- Guides and houses the sprung pin that locks a drone's folding arm.
- Datum: the hinge's outer face. Outward is positive.
- Hinge: aluminium, with an M8 x 0.75 threaded hole. The catch's pocket begins 6.5 mm inside the face.
- Pin: body 4.96 mm across, from -12 to 0 mm when locked; then a 3.5 mm stem to 8.2 mm, then 3 mm across to its end at 18 mm, where the last 3 mm is threaded M3. It must stop after 5.5 mm of outward travel.
- Spring: 4.8 mm outside, bearing on the pin's body; it needs 13.7 mm of length when locked.
- Knob: 11 mm across and 3 mm thick, flush with the pin's end; it rests on this part when locked, and two fingers must get behind it.
- Load: the catch pushes the pin sideways with up to 1 kN.
- Grit and fertiliser get in, so pin and guide must come out for cleaning.
- 1,600 a year.

The side load wants support close to the catch. The bush therefore reaches 6.4 mm into the hinge, 0.1 mm short of the pocket, with a 5 mm bore round the 4.96 mm pin. Stainless 303 resists fertiliser and turns well; thread and bore come from one chucking, so they are in line.

The bore runs out to 13.7 mm, the spring's length. The last 1.3 mm closes to a 3.1 mm hole. It carries the spring and passes the pin's 3 mm end, but stops the 3.5 mm stem: 13.7 - 8.2 = 5.5 mm of travel.

Outside, a 10 mm collar, 4 mm thick, seats on the hinge and has flats for an 8 mm spanner, so pin and bush come out together. A 1.2 mm neck lets the thread seat fully. Beyond the collar the barrel is only 7 mm across, with a 1 mm wall, which leaves 2 mm of the knob's rim for the fingers.

The part in FreeCAD (millimetres):

```python
"""Lock bush. Guides the pin right up to the catch, and comes out with it for cleaning. Its slim barrel leaves the knob's rim free for two fingers."""

import FreeCAD as App
import Part
from FreeCAD import Vector

LOCK_D = 5
BUSH_THREAD = 8
BUSH_IN = 6.4
BUSH_RELIEF = 1.2
BUSH_D, BUSH_COLLAR, BUSH_FLATS, BUSH_BARREL, BUSH_OUT, BUSH_END = 10, 4, 8, 7, 15, 1.3


def rod(z, d, length):
    return Part.makeCylinder(d / 2, length, Vector(0, 0, z))


BUSH_NECK_D, BUSH_STEM_HOLE, BUSH_FLAT_LEN = 6.9, 3.1, 3

collar = rod(0, BUSH_D, BUSH_COLLAR)
barrel = rod(0, BUSH_BARREL, BUSH_OUT)
neck = rod(-BUSH_RELIEF, BUSH_NECK_D, BUSH_RELIEF)
thread = rod(-BUSH_IN, BUSH_THREAD, BUSH_IN - BUSH_RELIEF)
thread = thread.makeChamfer(0.4, [e for e in thread.Edges if e.CenterOfMass.z < -BUSH_IN + 0.01])
bush = collar.multiFuse([barrel, neck, thread]).removeSplitter()

bush = bush.cut(rod(-BUSH_IN, LOCK_D, BUSH_IN + BUSH_OUT - BUSH_END))
bush = bush.cut(rod(0, BUSH_STEM_HOLE, BUSH_OUT))
for side in (1, -1):
    y = side * (BUSH_FLATS / 2 + 1)
    corner = Vector(-BUSH_D / 2, y - 1, BUSH_COLLAR - BUSH_FLAT_LEN)
    bush = bush.cut(Part.makeBox(BUSH_D, 2, BUSH_FLAT_LEN, corner))  # for an 8 mm spanner

result = bush.removeSplitter()
Part.show(result)
```
